Background: this tube is the arm of a multirotor drone, between a folding root and a motor housing. Two of the aircraft's arms also carry a radio antenna, and this is the tube for those.

Requirements, measured from the tube's inner end:
- Both sockets are 28.1 mm in bore. The root covers 0 to 38 mm; the motor housing covers the last 28 mm and seats the end at 345.
- M3 screws enter the root's flanks, left and right, at 11 and 30 mm.
- One M3 screw enters the housing at 333 mm, from the left or the right. It must set the housing 3 degrees off level, either way.
- The antenna's 1.4 mm lead leaves through one flank at 165 mm.
- Two 3.2 mm power wires, a 2 mm signal lead and a plug of 16 x 8 mm pass inside.
- The rotor lifts up to 50 N at 405 mm.
- Low price counts; 4,000 a year.

Rolled phenolic tube, 28 mm outside with a 1.5 mm wall, is sawn to 345 mm. It is cheaper than carbon, and the 25 mm bore passes the plug.

Bending is greatest at the root's mouth: 50 N x 367 mm = 18.4 N m, or 23 MPa on 785 mm³. Stiffness is the weaker side. At 7 GPa the end rises about 11 mm at full thrust, so that needs a test before flight.

All holes are in the flanks, near the neutral axis for lift. Those for the screws are 3.1 mm, a close fit on M3, because they set angles. The outer pair lies 3 degrees above the inner ones. A screw in the left hole cants the housing one way, in the right hole the other, so one tube serves both. One jig drills both ends and the 3 mm hole for the antenna's lead.

The model, in build123d:

```python
"""Side arm tube. z runs outward from its inner end, and -x is up on the aircraft.

SLEEVE_SCREWS, ANTENNA_AT and ARM_LENGTH count from a point 2 mm inboard of that end (TUBE_SEAT); POD_SEAT and POD_KEY count from ARM_LENGTH, the rotor's place.
"""

from math import radians, tan
from build123d import *

KEY_HOLE = 3.1
CANT = 3
ARM_LENGTH = 407
ARM_D = 28
ARM_WALL = 1.5
TUBE_SEAT = 2
SLEEVE_SCREWS = (13, 32)
POD_SEAT = -60
POD_KEY = -72
ANTENNA_AT = 167
COAX_WAY = 3
CUT = Mode.SUBTRACT
UP = (Align.CENTER, Align.CENTER, Align.MIN)
TO_X = Rot(0, 90, 0)
TO_Y = Rot(-90, 0, 0)
FLIP = Rot(180, 0, 0)
SIDES = (1, -1)


def rod(d, z0, z1, places=((0, 0),), frame=Pos(), draft=0, mode=Mode.ADD):
    """Round bosses along the z of a frame, d across at z0, which narrow toward z1 by their draft."""
    with Locations(*[frame * Pos(x, y, z0) * (FLIP if z1 < z0 else Pos()) for x, y in places]):
        if draft:
            Cone(d / 2, d / 2 - abs(z1 - z0) * tan(radians(draft)), abs(z1 - z0), align=UP, mode=mode)
        else:
            Cylinder(d / 2, abs(z1 - z0), align=UP, mode=mode)


def hole(d, z0, z1, places=((0, 0),), frame=Pos(), draft=0):
    rod(d, z0, z1, places, frame, draft, CUT)


def tube(d, bore, length):
    with BuildPart() as part:
        rod(d, 0, length)
        if bore:
            hole(bore, 0, length)
    return part.part


def make_arm_tube():
    """The holes for the motor housing's screw are turned from those for the root's toward -x, the upper side, by the cant."""
    with BuildPart() as part:
        add(tube(ARM_D, ARM_D - 2 * ARM_WALL, ARM_LENGTH + POD_SEAT - TUBE_SEAT))
        for s in SIDES:
            for x, rise in [*[(x, 0) for x in SLEEVE_SCREWS], (ARM_LENGTH + POD_KEY, CANT)]:
                hole(KEY_HOLE, 0, ARM_D, frame=Pos(0, 0, x - TUBE_SEAT) * Rot(0, 0, s * (90 + rise)) * TO_X)
    return part.part


with BuildPart() as part:
    add(make_arm_tube())
    hole(COAX_WAY, 0, ARM_D, frame=Pos(0, 0, ANTENNA_AT - TUBE_SEAT) * TO_Y)  # for the antenna's lead

result = part.part
```
